A pallet truck that reaches far forward needs dead weight near its drive wheel. There is a space for it on each side, under the drive deck. Measure from the drive wheel's steering axis (x rearward, y outward) and from the deck's flat steel underside.

- At least 40 kg on each side, as far back as the space allows.
- Skirt inside faces: y = 420 as far as x = 40, then slanting to x = 170, y = 227, then straight across at x = 170. Inside corners have a 15 mm radius.
- A caster shelf lies 125 mm below the deck.
- The turning drive unit sweeps a 140 mm radius, and a cable runs at y = 162. Keep inside y = 170 free.
- Screw heads and air openings lie ahead of x = -110.
- Dry indoor use. It must never come loose.
- 600 a year, half for each side; the two spaces mirror each other.

Weight is all this part gives, so it is a solid block of S235, flame-cut from 120 mm plate and welded to the deck. A casting would need a pattern and would be lighter for the same space.

The 120 mm thickness leaves 5 mm above the caster shelf. The outline follows the skirt with a 2 mm gap, which takes up the rough flame-cut edge. Its inner edge at y = 175 clears the cable and the drive unit, and its front edge at x = -95 clears the screw heads.

The area is about 51,500 mm², so the mass is 51,500 x 120 x 7.85e-6 = 48.5 kg. Its centre lies 15 mm behind the steering axis.

There are no holes or bevels, so one shape serves both sides when turned over. It is painted with the chassis.

The part in FreeCAD (millimetres):

```python
"""Ballast. Keeps the drive wheel down with the rated load reached out.

x runs rearward from 725 mm ahead of the steering axis, y outward from that axis.
z runs up from the block's underside; its top, z = 120, lies against the deck.
"""

from math import atan2, pi, tan
import FreeCAD as App
import Part
from FreeCAD import Vector

HALF, CORNER_X, TAIL, TAIL_HALF = 430, 770, 905, 230
SKIRT_T = 10
SKIRT_R = 15
BALLAST, BALLAST_T = (630, 175), 120  # front inner corner of each 48 kg block


def plan(inset, front):
    """Half of the body's plan, inset from its outer faces."""
    turn = atan2(HALF - TAIL_HALF, TAIL - CORNER_X)
    return [
        (front, HALF - inset),
        (CORNER_X - inset * tan(turn / 2), HALF - inset),
        (TAIL - inset, TAIL_HALF - inset * tan(pi / 4 - turn / 2)),
    ]


front, corner, tail = plan(SKIRT_T + 2, BALLAST[0])

points = [BALLAST, (tail[0], BALLAST[1]), tail, corner, front, BALLAST]
outline = Part.makePolygon([Vector(x, y, 0) for x, y in points])
block = Part.Face(outline).extrude(Vector(0, 0, BALLAST_T))

# upright edges at the corner and the tail
edges = [
    e
    for e in block.Edges
    if e.BoundBox.ZLength > BALLAST_T / 2
    and e.BoundBox.XMin > BALLAST[0] + 1
    and e.BoundBox.YMin > BALLAST[1] + 1
]
result = block.makeFillet(SKIRT_R, edges)
Part.show(result)
```
